Two folding blades are to be carried on a drone motor at up to 3,900 rpm. The motor's top face is the datum: it has four M4 threads on a 22 mm square and a central shaft head, 17.94 mm across and 2.5 mm high, and it falls away by 5 mm from 26 mm radius outwards. Each blade root is 10 mm thick, 30 mm across and turns 97° either way about a pivot 33 mm from the centre. With washers and spring it fills a 13 mm gap below a flat 5 mm top plate. A sleeve 9.9 mm across and 18 mm long runs through the root, with an M6 bolt and a lock nut (10 mm across flats, up to 8 mm high). Each blade pulls outwards with 2.7 kN; lift is 255 N and torque 11 N·m.

The blades pull hard on small seats, so I mill the hub from 7075-T6. It is a bar 94 × 36 mm with a floor 8 mm thick.

The pivots set that thickness. From above, a 10 mm seat takes the sleeve 2.5 mm deep. From below, a 4 mm pocket, 10.2 mm wide, holds the nut by its flats, so one key tightens the bolt. The 1.5 mm left between them is squeezed between sleeve and nut, not bent. The nut stands up to 4 mm out below, where the motor's top has fallen away. At the seat the blade's pull gives about 66 MPa.

Four posts, 11 mm across, rise 13 mm to carry the top plate, and the M4 screws run down through them into the motor. They clear the round of the blade roots by 4 mm. The roots' straight sides, 15 mm from the pivot's axis, have no such room: at 97° they touch the posts, which end the swing there. An 18 mm pocket under the floor centres the hub on the shaft's head.

CAD program (FreeCAD, mm):

```python
"""Propeller hub. The motor's top face, the datum, lies at z = 88, and z points up."""

import FreeCAD as App
import Part
from FreeCAD import Vector

LEAD_IN = 0.5
CLEAR = {3: 3.4, 4: 4.5, 5: 5.5, 6: 6.6}
BELL_TOP_Z = 88
SHAFT_HEAD_D = 18
SHAFT_HEAD_T = 2.5
PROP_SCREWS = [(x, y) for x in (-11, 11) for y in (-11, 11)]  # four M4 on a 31 circle
PROP_L = 94
PROP_W = 36
PROP_ROUND = 14
PROP_FLOOR_T = 8
PROP_POST_D = 11
BLADE_PIVOT_R = 33
ROOT_T = 10
WASHER_T = 1
SLEEVE_D = 10
SLEEVE_SEAT = 2.5
SEAT_LEAD = 0.3
WAVE_GAP = 1
NUT_POCKET = (10.2, 18, 4)
BLADE_Z = BELL_TOP_Z + PROP_FLOOR_T + WASHER_T + ROOT_T / 2
PROP_TOP_Z = BLADE_Z + ROOT_T / 2 + WASHER_T + WAVE_GAP
Z = Vector(0, 0, 1)


def rod(at, along, d, length):
    return Part.makeCylinder(d / 2, length, Vector(*at), along)


def hole(shape, at, along, d, depth, lead=0):
    """A flat-bottomed or through hole, with a lead-in chamfer if asked."""
    shape = shape.cut(rod(at, along, d, depth))
    if lead:
        shape = shape.cut(Part.makeCone(d / 2 + lead, d / 2, lead, Vector(*at), along))
    return shape


def slot(x, y, z, length, width, depth):
    """A round-ended slot along x, centred on (x, y) and rising from z."""
    r = width / 2
    c = length / 2 - r
    a = Vector(x - c, y - r, z)
    b = Vector(x + c, y - r, z)
    d = Vector(x + c, y + r, z)
    e = Vector(x - c, y + r, z)
    wire = Part.Wire([
        Part.LineSegment(a, b).toShape(),
        Part.Arc(b, Vector(x + c + r, y, z), d).toShape(),
        Part.LineSegment(d, e).toShape(),
        Part.Arc(e, Vector(x - c - r, y, z), a).toShape(),
    ])
    return Part.Face(wire).extrude(Vector(0, 0, depth))


hub = Part.makeBox(PROP_L, PROP_W, PROP_FLOOR_T, Vector(-PROP_L / 2, -PROP_W / 2, BELL_TOP_Z))
hub = hub.makeFillet(PROP_ROUND, [e for e in hub.Edges if e.BoundBox.ZLength > PROP_FLOOR_T / 2])
hub = hub.multiFuse(
    [rod((x, y, BELL_TOP_Z), Z, PROP_POST_D, PROP_TOP_Z - BELL_TOP_Z) for x, y in PROP_SCREWS]
).removeSplitter()
for x, y in PROP_SCREWS:
    hub = hole(hub, (x, y, BELL_TOP_Z), Z, CLEAR[4], PROP_TOP_Z - BELL_TOP_Z)
hub = hole(hub, (0, 0, BELL_TOP_Z), Z, SHAFT_HEAD_D, SHAFT_HEAD_T + 0.5, LEAD_IN)
for side in (-1, 1):
    hub = hole(hub, (side * BLADE_PIVOT_R, 0, BELL_TOP_Z), Z, CLEAR[6], PROP_FLOOR_T)
    hub = hole(hub, (side * BLADE_PIVOT_R, 0, BELL_TOP_Z + PROP_FLOOR_T), -Z, SLEEVE_D, SLEEVE_SEAT, SEAT_LEAD)
    hub = hub.cut(slot(side * BLADE_PIVOT_R, 0, BELL_TOP_Z, NUT_POCKET[1], NUT_POCKET[0], NUT_POCKET[2]))

result = hub.removeSplitter()
Part.show(result)
```
